- The part is the hinge axis of a prosthetic knee. It stands still in the frame while the knee head swings 120° on it.
- Datum: the knee's middle plane.
- Two drawn-cup needle bearings for a 12 mm shaft, 10 mm wide, centred at ±15 mm. The needles run directly on the part.
- Frame arms: 12 mm bores from ±22.6 to ±29.5 mm. At ±29.5 mm each bore opens into a flat seat for a 32 mm cap, which has a 5.5 mm centre hole in a 2 mm floor.
- The caps must keep the part in place without squeezing the arms together.
- Load: 6.8 kN across it at the damper's relief pressure, half at each bearing.
- Needed: 1,000 a year. Rain and sweat may reach the ends.

Needles running on the surface need it hard and ground, while fastening the caps needs threads. Ground shaft bar with a hardened skin and a soft core gives both, so the work is only cutting to length, chamfering and tapping.

Length is the choice that matters. Each cap's screw draws the cap onto the shaft's end, so that the arms aren't pinched against the head. That holds only if the shaft never comes out shorter than the seats' distance, which is nominally 59 mm. A 59 mm shaft cut 0.05 mm short, between seats 0.05 mm too far apart, would let the screws draw the arms 0.1 mm together. The shaft is therefore 59.1 mm long, cut to between 59.05 and 59.15 mm, and the frame's designer is asked to keep the seats 58.95 to 59.05 mm apart. This leaves at most 0.2 mm of end play, which does no harm.

Each end has an M5 thread 10 mm deep. An M5 × 10 screw through the cap's 2 mm floor uses 8 mm of it.

For bending, take 3.4 kN at each bearing and 11 mm to the middle of the arm: 37.5 N m. Over 170 mm³ that is 221 MPa at the bearings' middles, where the section is solid.

The 0.5 mm chamfers lead the shaft through the needles.

The bar is carbon steel, and rain and sweat would rust its bare ends. So the arms' bores are greased before the shaft is pushed in, and its end faces before the caps go on. Until then a rubber plug, narrower than the shaft, closes each thread, because the shaft would scoop up grease from the bores and thread locker doesn't hold on grease. The thread locker on the screws then seals the threads. Whenever a cap comes off, its end is greased and its screw locked afresh.

CAD program (OpenSCAD, mm):

```openscad
// Axle. It lies along z from one end at z = 0; the knee's middle plane is at z = 29.55.

$fn = 96;

AXLE_D = 12;
AXLE_SEAT = 29.5;
END_PLAY = 0.1;  // the shaft is so much longer than its caps' seats lie apart, give or take 0.05 on the shaft and 0.05 on the seats: the caps draw up on its ends and don't pinch the arms
THREAD_RUN_OUT = 1.6;  // pitches of core hole under a blind thread
PITCH = 0.8;  // M5
THREAD = 5;
THREAD_DEPTH = 10;
CHAMFER = 0.5;
eps = 0.01;

// The room that a drill leaves: full size to depth, then its point.
module drilled(d, depth, point = 118) {
    tip = d / 2 / tan(point / 2);
    rotate_extrude()
        polygon([[0, -eps], [d / 2, -eps], [d / 2, depth], [0, depth + tip]]);
}

// A blind thread of that depth, with its core hole under it.
module tapped(d, depth, pitch) {
    drilled(d - pitch, depth + THREAD_RUN_OUT * pitch);
    translate([0, 0, -eps])
        cylinder(d = d, h = depth + eps);
}

// A round that is chamfered at both ends.
module chamfered(d, length, c) {
    rotate_extrude()
        polygon([
            [0, 0], [d / 2 - c, 0], [d / 2, c],
            [d / 2, length - c], [d / 2 - c, length], [0, length]
        ]);
}

module shaft(d, length, thread, depth) {
    difference() {
        chamfered(d, length, CHAMFER);
        tapped(thread, depth, PITCH);
        translate([0, 0, length])
            mirror([0, 0, 1])
                tapped(thread, depth, PITCH);
    }
}

shaft(AXLE_D, 2 * AXLE_SEAT + END_PLAY, THREAD, THREAD_DEPTH);
```
